Job: carry the brake-side end of a drive wheel's axle, and carry the brake. The part stands still, fixed to a cheek of the wheel box.

Measured outward from the wheel's middle plane:
- 21 to 42.75 mm: taper roller bearing 30210, cone bore 50 mm, which must slide off for service.
- 45 to 55 mm: shaft seal running on 62 mm.
- 62 to 85 mm: cheek, bore 150 mm, with a 198 mm seat outside and eight M10 threads on a 174 mm circle. A shim of 0.5 to 1.5 mm goes on this seat to set the bearing play.
- 88 to 98 mm: room for a sealed 6002 bearing, 32 mm outside. Its shaft is 20 mm thick inboard of it and runs through to the brake.
- 98 mm: mounting plane of the brake, three M5 on a 90 mm circle, and of its cover, three M5 on 136 mm. The brake's disc, 79 mm across, rubs on this plane.

Load: up to 15 kN at the tyre. Eighty a year.

All these diameters share one axis, so this is a turned part, in C45 from solid bar. It steps down inward: a 196 mm flange, a 149.9 mm spigot in the cheek, 62 mm for the seal and 49.97 mm for the cone. The small undersize on the last lets the support slide out while the bearing stays in the wheel.

The neck at the spigot is the section to check. With the full 15 kN at the bearing, 30 mm away, 62 mm outside and 25 mm inside give about 20 MPa.

The 25 mm bore clears the 20 mm shaft. Its outer end opens to 32 mm, 10 mm deep, for the 6002.

With a 1 mm shim, the 12 mm flange brings the outer face to 98 mm, where the brake needs it. The brake's disc rubs on that face, so it is turned smooth and kept free of paint, oil and grease. It has six blind M5 threads, 14 mm deep. They stay blind so that dust from the gap beside the wheel has no way through to the brake.

The model, in CadQuery:

```python
"""End support. z = 0 is the wheel's middle plane, and outward, toward the brake, is -z."""

import math
import cadquery as cq


def polar(radius, angle):
    return radius * math.cos(math.radians(angle)), radius * math.sin(math.radians(angle))


def bolt_circle(count, d, start=0, at=(0, 0)):
    return [(at[0] + x, at[1] + y) for x, y in (polar(d / 2, start + 360 * k / count) for k in range(count))]


CLEAR = {3: 3.4, 4: 4.5, 5: 5.5, 6: 6.6, 8: 9, 10: 11, 12: 13.5, 16: 17.5, 20: 22}  # ISO 273 clearance holes
PITCH = {3: 0.5, 4: 0.7, 5: 0.8, 6: 1, 8: 1.25, 10: 1.5, 12: 1.75, 16: 2, 20: 2.5, 24: 3, 27: 2}  # M27 is the fine thread
TAP_DRILL = {3: 2.5, 4: 3.3, 5: 4.2, 6: 5, 8: 6.8, 10: 8.5, 12: 10.2, 16: 14, 20: 17.5, 24: 21, 27: 25}
LEAD_IN = 0.8  # chamfer on the flange's edges
SLIP = 0.1  # play of a spigot in its register
CONE_PLAY = 0.03
SMALL_BEARING, SMALL_SEAT, SMALL_SEAL = (50, 90, 21.75, 17), -21, (62, 90, 10)  # 30210
SHAFT_BEARING, SHAFT_BEARING_SEAT, SUPPORT_BORE = (15, 32, 9), 10, 25  # 6002
CHEEK_IN = 62
CHEEK_T = 25
CHEEK_BORE = 150
CHEEK_SEAT = (198, 2)
CHEEK_OUT = CHEEK_IN + CHEEK_T - CHEEK_SEAT[1]
HUB_FLANGE, HUB_FLANGE_T, HUB_SCREWS, SHIM_T = 196, 12, bolt_circle(8, 174, 22.5), 1
SUPPORT_FACE = -(CHEEK_OUT + SHIM_T + HUB_FLANGE_T)
BRAKE_SCREWS, CAP_SCREWS, SUPPORT_THREAD = bolt_circle(3, 90, 90), bolt_circle(3, 136, 90), 14


def blind_threads(body, size, depth, mouths):
    """Tapped holes that go up from each mouth, drilled three pitches deeper."""
    r, end = TAP_DRILL[size] / 2, depth + 3 * PITCH[size]
    drill = turned([(0, 0), (size, 0), (size, depth), (2 * r, depth), (2 * r, end), (0, end + 0.6 * r)])
    for mouth in mouths:
        body = body.cut(drill.translate(mouth))
    return body


def chamfered(profile):
    """The corners (diameter, z) of a turned outline; a third number breaks that corner."""
    points = []
    for k, (d, z, *edge) in enumerate(profile):
        for near in (profile[k - 1], profile[(k + 1) % len(profile)]) if edge else ():
            step = cq.Vector(near[0] / 2 - d / 2, near[1] - z).normalized() * edge[0]
            points.append((d + 2 * step.x, z + step.y))
        points += [] if edge else [(d, z)]
    return points


def turned(profile):
    """The outline revolved about Z."""
    points = [(d / 2, z) for d, z in chamfered(profile)]
    return cq.Workplane("XZ").polyline(points).close().revolve(360, (0, 0, 0), (0, 1, 0))


SMALL_SHOULDER = SMALL_SEAT - SMALL_BEARING[2]
END_SUPPORT = [(HUB_FLANGE, SUPPORT_FACE, LEAD_IN), (HUB_FLANGE, -CHEEK_OUT - SHIM_T, LEAD_IN), (CHEEK_BORE - SLIP, -CHEEK_OUT - SHIM_T),
               (CHEEK_BORE - SLIP, -CHEEK_IN, 1), (SMALL_SEAL[0], -CHEEK_IN), (SMALL_SEAL[0], SMALL_SHOULDER, 1),
               (SMALL_BEARING[0] - CONE_PLAY, SMALL_SHOULDER), (SMALL_BEARING[0] - CONE_PLAY, SMALL_SEAT - 3, 1),
               (SUPPORT_BORE, SMALL_SEAT - 3), (SUPPORT_BORE, SUPPORT_FACE + SHAFT_BEARING_SEAT),
               (SHAFT_BEARING[1], SUPPORT_FACE + SHAFT_BEARING_SEAT), (SHAFT_BEARING[1], SUPPORT_FACE, 0.5)]


def make_end_support():
    support = (
        turned(END_SUPPORT)
        .copyWorkplane(cq.Workplane("XY"))
        .pushPoints(HUB_SCREWS)
        .hole(CLEAR[10])
    )
    return blind_threads(support, 5, SUPPORT_THREAD, [(x, -y, SUPPORT_FACE) for x, y in BRAKE_SCREWS + CAP_SCREWS])


result = make_end_support()
```
